- Frame across a drone's fuselage, between payload bay and fuel tank. y from the centreline, z above ground, mm.
- Skin inside: half width 124 at z 361, belly z 187. The hatch closes the top from z 461.
- Tank, 152 wide and 206 high with its underside at z 243, slides forward through the frame.
- Payload tray: 6 thick, underside z 214. It puts 375 N on this frame at breaking load.
- Side shelves: 3 thick, underside z 318, outboard of y 80.
- Keelsons: 3 thick from y 35, passing below z 214.
- Hatch-edge sills: 14 × 6, against the skin at z 440 to 448.
- Hatch pins: 4 diameter, y ±84, z 453.
- Hatch lip and seal: inside the skin from z 457 up, 1.7 deep together.
- Keel seam strip: 24 wide and 0.5 thick, inside the belly on the centreline.
- Wire grommets: 20 diameter, y ±98, z 298 and 352.
- Door on the front face: two M3 screws, y ±62, z 235.
- Petrol and damp. 60 a year.

Everything here meets a flat frame at known points, so one laser-cut sheet does it. Birch plywood 3 mm thick is light and bonds well to trays and skin. It still needs varnish against petrol and damp.

The tank decides the shape. The opening is 156 mm wide with its lower edge at z 241, which leaves 2 mm at each side and below. It is open at the top, so the frame is a U whose two horns reach up to the hatch. The lower corners have 30 mm radii.

Two slots take 16 mm wide tabs of the payload tray. At 375 N they bear with 375 / (2 × 16 × 3) = 3.9 MPa, which is low for birch plywood. Shelves have a slot on each side, while keelsons and sills lie in open notches. Slots are 0.2 mm larger than what they take.

The door's screws find pronged nuts in 4.5 mm holes, and the hatch pins are bonded in 4.1 mm ones.

CAD program (CadQuery, mm):

```python
"""Tank bulkhead."""

import math
import cadquery as cq

LEFT, RIGHT = SIDES = (1, -1)
UPPER, LOWER = 1, -1
GLUE = 0.1  # bond line
DRAFT = math.tan(math.radians(1.5))
TEE_NUT = {3: (10, 4.5, 2.8), 4: (15, 5.5, 5.8), 5: (15, 6.5, 8)}  # flange, barrel, length
HULL_ROWS = [(0, 6, 305, 312, 298), (-5, 13, 305, 321, 291), (-14, 20, 306, 331, 285), (-40, 33, 308, 351, 272),
             (-100, 57, 313, 389, 252), (-200, 85, 321, 438, 226), (-340, 111, 333, 483, 202), (-480, 123, 345, 505, 188),
             (-620, 126, 356, 512, 184), (-800, 122, 368, 504, 191), (-1000, 113, 377, 488, 211), (-1150, 105, 382, 476, 228),
             (-1310, 97, 385, 462, 241), (-1500, 83, 385, 444, 248), (-1715, 62, 385, 424, 250), (-1760, 57, 385, 420, 250)]
BACK_SHAPE = [(1, 0), (0.84, 0.4), (0.72, 0.9), (0.6, 1), (0, 1)]
BELLY_SHAPE = [(1, 0), (0.94, 0.4), (0.88, 0.9), (0.7, 1), (0, 1)]
SHELL_WALL = 1.2
HATCH_LINE = [(-812, 527), (-752, 489), (-680, 457), (-600, 426), (-450, 381), (-300, 353), (-150, 335), (-10, 327)]  # x, z
LIP_ZS = (-4, 4)
SEAL_ZS = (-1, 9)
SEAL = (2.4, 0.7)
SEAL_DEPTH = SHELL_WALL + SEAL[0] - SEAL[1]
HATCH_PIN = (4, 11)
LAP_WIDTH = 24
LAP_THICK = 0.5
LAP_SEAT, LAP_ROOM = SHELL_WALL + GLUE, SHELL_WALL + LAP_THICK + 2 * GLUE  # depths under the outside: of a strip, and of what lies inside it
PLY, THICK_PLY = 3, 6
TAB_PLAY = 0.2
TANK_FRAME = (-690, PLY)
LONGERON_Y = 35
PAYLOAD_TRAY_Z = 214
RAIL_Z = 318
TANK_TRAY_Z = 238
TRAY_TABS = [(-18, 16), (18, 16)]  # y, width
RAIL_TAB = (98, 12)
SILL_ARC = (17, 324, 2100)
SILL_WIDTH = 14
TANK_WAY = (78, TANK_TRAY_Z + PLY, 30)  # in the tank bulkhead: half width, sill, corner radius
HATCH_PINS = {TANK_FRAME: (84, 453)}  # y, z
DOOR_SCREWS = (62, 235)
WAY_D = 20  # of the wires' holes in the bulkheads, at y, z:
SIGNAL_WAY = (98, 352)
POWER_WAY = (98, 298)


def between(rows, at):
    """The row at that station, on smooth curves through the given rows."""
    rows = sorted(rows)
    k = max(0, min(len(rows) - 2, sum(r[0] <= at for r in rows) - 1))

    def slope(i, n):
        a, b, c = rows[max(i - 1, 0)], rows[i], rows[min(i + 1, len(rows) - 1)]
        if a is b or b is c:
            return (c[n] - a[n]) / (c[0] - a[0])
        return ((b[n] - a[n]) / (b[0] - a[0]) * (c[0] - b[0]) + (c[n] - b[n]) / (c[0] - b[0]) * (b[0] - a[0])) / (c[0] - a[0])

    h = rows[k + 1][0] - rows[k][0]
    t = (at - rows[k][0]) / h
    return [(1 + 2 * t) * (1 - t) ** 2 * rows[k][n] + t * (1 - t) ** 2 * h * slope(k, n)
            + t * t * (3 - 2 * t) * rows[k + 1][n] + t * t * (t - 1) * h * slope(k + 1, n) for n in range(1, len(rows[0]))]


def bezier(points, t):
    n = len(points) - 1
    return [sum(math.comb(n, i) * t ** i * (1 - t) ** (n - i) * p[k] for i, p in enumerate(points)) for k in range(len(points[0]))]


def root_of(function, low, high):
    """Where the function changes its sign."""
    for _ in range(40):
        middle = (low + high) / 2
        low, high = (middle, high) if (function(middle) > 0) == (function(low) > 0) else (low, middle)
    return low


def inset_row(rows, x, inset):
    """The row at x, and how far each size is to be drawn in to leave a wall of that thickness."""
    row, ahead = between(rows, x), between(rows, x + 0.1)
    return row, [inset * math.hypot(1, (b - a) / 0.1) for a, b in zip(row, ahead)]


def hull_row(x, inset=0.0):
    (width, crease, back, belly), wall = inset_row(HULL_ROWS, x, inset)
    return width - wall[0], crease, back - wall[2], belly + wall[3]


def hull_quarter(row, level):
    """Control points (y, z) from the crease to the back or the belly, where the halves meet with draft."""
    width, crease, back, belly = row
    z, shape = (back, BACK_SHAPE) if level == UPPER else (belly, BELLY_SHAPE)
    return [(width * u, crease + (z - crease) * v - level * DRAFT * width * u * (v == 1)) for u, v in shape]


def hull_width(x, z, inset=0.0):
    row = hull_row(x, inset)
    quarter = hull_quarter(row, UPPER if z > row[1] else LOWER)
    return bezier(quarter, root_of(lambda t: bezier(quarter, t)[1] - z, 0, 1))[0]


def hull_height(x, y, level, inset=0.0):
    quarter = hull_quarter(hull_row(x, inset), level)
    return bezier(quarter, root_of(lambda t: bezier(quarter, t)[0] - abs(y) - 1e-6, 0, 1))[1]


def frame_outline(frame, inset=SHELL_WALL + GLUE):
    """The room for a bulkhead, laid flat with y across and z up."""
    rows = [hull_row(x, inset) for x in (frame[0], rear_face(frame))]
    row = [pick(sizes) for pick, sizes in zip((min, min, min, max), zip(*rows))]
    outline = cq.Workplane("XY")
    for side, level in ((LEFT, UPPER), (LEFT, LOWER), (RIGHT, LOWER), (RIGHT, UPPER)):
        outline = outline.bezier([(side * y, z) for y, z in hull_quarter(row, level)[::-side * level]])
    return outline.wire().extrude(frame[1])


def seam_height(x):
    """The shells' edge under the hatch, on the plane y = 0."""
    seam = cq.Edge.makeSpline([cq.Vector(x, 0, z) for x, z in HATCH_LINE])
    return seam.positionAt(root_of(lambda t: seam.positionAt(t).x - x, 0, 1)).z


def seal_way(frame, play=TAB_PLAY):
    """What a frame gives up to the lip and the seal."""
    low, high = seam_height(frame[0]) + LIP_ZS[0] - play, seam_height(rear_face(frame)) + SEAL_ZS[1] + play
    strip = cq.Workplane("XY").moveTo(0, (low + high) / 2).rect(400, high - low).extrude(frame[1])
    return strip.cut(frame_outline(frame, SEAL_DEPTH + play))


def rear_face(frame):
    return frame[0] - frame[1]


def web_slots(y, tabs, thick=PLY):
    return [(side * (y + thick / 2), z, thick, width) for side in SIDES for z, width in tabs]


def longeron_notches(z, level):
    """Open toward the belly or the back, and ending at that height."""
    return web_slots(LONGERON_Y, [(z + level * 50, 100)])


def tray_slots(z, tabs=TRAY_TABS, thick=PLY):
    return [(y, z + thick / 2, width, thick) for y, width in tabs]


def rail_slots():
    return tray_slots(RAIL_Z, [(side * RAIL_TAB[0], RAIL_TAB[1]) for side in SIDES])


def sill_height(frame):
    """The top of a bulkhead's horns."""
    return round(seam_height(frame[0]) + 2)


def sill_angle(x):
    return math.asin((SILL_ARC[0] - x) / SILL_ARC[2])


def sill_point(angle, depth=0.0):
    """(x, z) on the sill's arc, that far under its top face."""
    x, z, radius = SILL_ARC
    return x - (radius + depth) * math.sin(angle), z + radius - (radius + depth) * math.cos(angle)


def sill_edges(angle):
    """y of the sill's inner and outer edge."""
    outer = hull_width(*sill_point(angle), SHELL_WALL + GLUE)
    return outer - SILL_WIDTH, outer


def sill_notches(frame):
    front, rear = sill_angle(frame[0]), sill_angle(rear_face(frame))
    low, high = sill_point(front)[1] - THICK_PLY / math.cos(front), sill_point(rear)[1]
    inner = min(sill_edges(angle)[0] for angle in (front, rear))
    return [(side * (inner + SILL_WIDTH), (low + high) / 2, 2 * SILL_WIDTH, high - low) for side in SIDES]


def lap_notch(frame, level):
    """Room for the seam's strip, at the keel or the crown."""
    z = level * min(level * hull_height(x, LAP_WIDTH / 2, level, LAP_ROOM) for x in (frame[0], rear_face(frame)))
    return cq.Workplane("XY").moveTo(0, z + level * 10).rect(LAP_WIDTH + 2 * TAB_PLAY, 20).extrude(frame[1])


def window(half_width, low, high, radius=12):
    return (
        cq.Workplane("XY")
        .moveTo(0, (low + high) / 2)
        .rect(2 * half_width, high - low)
        .extrude(PLY)
        .edges("|Z")
        .fillet(radius)
    )


def bulkhead(frame, slots, windows, holes=()):
    """A frame across the fuselage: slots (y, z, width, height) take the tabs of webs and trays; holes are (y, z, diameter)."""
    part = (
        frame_outline(frame, LAP_SEAT)
        .cut(window(200, sill_height(frame), 600))
        .cut(lap_notch(frame, LOWER))
        .cut(seal_way(frame))
    )
    for opening in windows:
        part = part.cut(opening)
    for y, z, width, high in slots:
        part = part.moveTo(y, z).rect(width + TAB_PLAY, high + TAB_PLAY).cutThruAll()
    for y, z, diameter in holes:
        part = part.moveTo(y, z).circle(diameter / 2).cutThruAll()
    return part


def hole_pair(place, diameter):
    y, z = place
    return [(side * y, z, diameter) for side in SIDES]


slots = tray_slots(PAYLOAD_TRAY_Z, thick=THICK_PLY) + rail_slots() + sill_notches(TANK_FRAME) + longeron_notches(PAYLOAD_TRAY_Z, LOWER)
nuts = hole_pair(DOOR_SCREWS, TEE_NUT[3][1])
cable_ways = hole_pair(SIGNAL_WAY, WAY_D) + hole_pair(POWER_WAY, WAY_D)
hatch_pins = hole_pair(HATCH_PINS[TANK_FRAME], HATCH_PIN[0] + GLUE)
half, sill, radius = TANK_WAY
tank_way = window(half, sill, 600, radius)

result = bulkhead(TANK_FRAME, slots, [tank_way], nuts + cable_ways + hatch_pins)
```
